A wafer washing chamber, 720 mm wide, is open at the top and needs a cover that keeps spray in while clean air falls through it onto the 300 mm wafer; the exhaust below draws 80 m³/h. From the spindle's axis and the chamber's rim, the chamber reaches from 230 mm in front to 370 behind, a partition stands right against its front wall and rises past the rim, and a ledge 90 mm wide runs on at the back to 400 mm. M4 threads lie on the middle line, 215 mm in front and 385 behind, and an inductive safety switch looks up from 1 mm below the rim, 25 mm beside the rear one. Someone takes the cover off by hand from behind every week to wipe out glycol ether cleaner; yearly need, 24.

Weekly handling asks for a light cover with few screws. I cut and fold it from 1.5 mm sheet of 316L, which makes about 5.5 kg, and two M4 screws hold it.

Skirts of 14 mm at both sides and the back stiffen the sheet and place it on the chamber. They stand 1.5 mm clear of the walls and the ledge, so it lifts off easily. The front has no skirt, because the partition leaves no room for one; the edge stops 1 mm short of it.

Sixteen slots of 150 x 8 mm let the air in. They cover 320 x 288 mm, about the wafer's own size, so the clean air falls where it is wanted. Their 0.019 m² pass 80 m³/h at up to 1.2 m/s, inward, against the mist. At the back the plain sheet lies 1 mm over the safety switch, which so notices a missing lid.

The part in CadQuery (millimetres):

```python
"""Chamber lid."""

import cadquery as cq

CLEAR = {3: 3.4, 4: 4.5, 5: 5.5, 6: 6.6, 8: 9, 10: 11, 12: 13.5, 16: 18}
SKIN = 1.5
MAIN_D = 1400
TUBE = 50
MID_Y = (MAIN_D - TUBE) / 2
SPIN_Y = 905
CHAMBER_W = 720
CHAMBER_Y = (MID_Y - SPIN_Y, 370)
LID_SKIRT = 14
LID_LEDGE, LID_SWITCH_AT = (90, 30, 8), (25, CHAMBER_Y[1] + 15)
LID_SCREWS = [(0, CHAMBER_Y[0] + 15), (0, LID_SWITCH_AT[1])]


def block(width, y, top):
    """A block across the lid, from the lower edge of its skirt to the height top."""
    return (
        cq.Workplane("XY", origin=(0, y[0], -LID_SKIRT))
        .box(width, y[1] - y[0], LID_SKIRT + top, centered=(True, False, False))
    )


def make_chamber_lid():
    """Two screws hold it, and nothing runs while its switch misses it. Clean air falls through its slots onto the wafer."""
    half, front, back = CHAMBER_W / 2 + SKIN, CHAMBER_Y[0], CHAMBER_Y[1] + LID_LEDGE[1]

    # top with the side skirts
    length = (front + 1, back)
    sides = block(2 * (half + SKIN), length, SKIN).edges("|Y and >Z").fillet(2 * SKIN)
    sides = sides.cut(block(2 * half, length, 0).edges("|Y and >Z").fillet(SKIN))

    # top with the rear skirt
    rear = block(CHAMBER_W, (0, back + 2 * SKIN), SKIN).edges("|X and >Y and >Z").fillet(2 * SKIN)
    rear = rear.cut(block(CHAMBER_W, (0, back + SKIN), 0).edges("|X and >Y and >Z").fillet(SKIN))

    slots = (
        cq.Workplane("XY")
        .rarray(170, 40, 2, 8)
        .rect(150, 8)
        .extrude(SKIN)
        .edges("|Z")
        .fillet(3)
    )
    screws = cq.Workplane("XY").pushPoints(LID_SCREWS).circle(CLEAR[4] / 2).extrude(SKIN)
    return sides.union(rear).cut(slots).cut(screws)


result = make_chamber_lid()
```
